- Keeps a 12 V battery in place on a flat metal floor in a van's nose.
- The battery is 130 x 196 mm and 160 mm high, and weighs 10.2 kg. Across its middle, along the 196 mm side, the top has a groove 40.2 mm wide and 6 mm deep with rounded ends.
- The terminals are 16 mm across and stand 42 mm to one side of the groove's centre line.
- Two M6 threads wait in the floor, 250 mm apart, centred on the battery.
- Potholes throw the battery upward with 300 N.
- Indoors, but damp. 3,000 per year.

A single strip over the battery, bolted down at both ends, needs no frame. It is 40 mm wide to fill the groove, which keeps the battery from sliding sideways under it. Its edge stays 14 mm from the terminals, and its top lies 4 mm below the battery's.

The feet decide the thickness. Each holds 150 N, and the bolt sits 26 mm outside the upright. In 2 mm steel that bends the foot to about 175 MPa at the bolt, where the hole leaves 33.4 mm of its width. At 1.5 mm it would be 310 MPa, beyond the 235 of mild steel.

So the strap is S235, 2 mm, cut by laser with its 6.6 mm holes and bent four times. Zinc plating is enough in a damp but sheltered place.

CAD program (FreeCAD, mm):

```python
"""Battery strap."""

import math
import FreeCAD as App
import Part
from FreeCAD import Vector

STRIP_T = 2
AUX_BATTERY = (130, 196, 160)
STRAP_PITCH = 250


def both_hands(*points):
    """Half an outline, completed about its y axis."""
    return [*points, *((-p[0], *p[1:]) for p in reversed(points))]


def outline(x, *points):
    """A square-cornered polygon across the X axis; a third number rounds that corner."""
    corners = [Vector(x, p[0], p[1]) for p in points]
    radii = [p[2] if len(p) == 3 else 0 for p in points]
    edges = []
    for i, p in enumerate(corners):
        before = corners[i - 1]
        after = corners[(i + 1) % len(corners)]
        a = (before - p).normalize()
        b = (after - p).normalize()
        start, end = p + a * radii[i], p + b * radii[i]
        edges.append(Part.LineSegment(before - a * radii[i - 1], start).toShape())
        if radii[i]:
            middle = p + (a + b) * (radii[i] * (1 - math.sqrt(0.5)))
            edges.append(Part.Arc(start, middle, end).toShape())
    return Part.Face(Part.Wire(edges))


STRAP_SUNK = 6

_, depth, height = AUX_BATTERY
side = depth / 2
top = height - STRAP_SUNK
foot = STRAP_PITCH / 2 + 14

section = outline(-20, *both_hands(
    (side, top, 2),
    (side, 0, 2 + STRIP_T),
    (foot, 0),
    (foot, STRIP_T),
    (side + STRIP_T, STRIP_T, 2),
    (side + STRIP_T, top + STRIP_T, 2 + STRIP_T),
))
strap = section.extrude(Vector(40, 0, 0))

for k in (-1, 1):
    strap = strap.cut(Part.makeCylinder(6.6 / 2, STRIP_T, Vector(0, k * STRAP_PITCH / 2, 0)))

result = strap
Part.show(result)
```
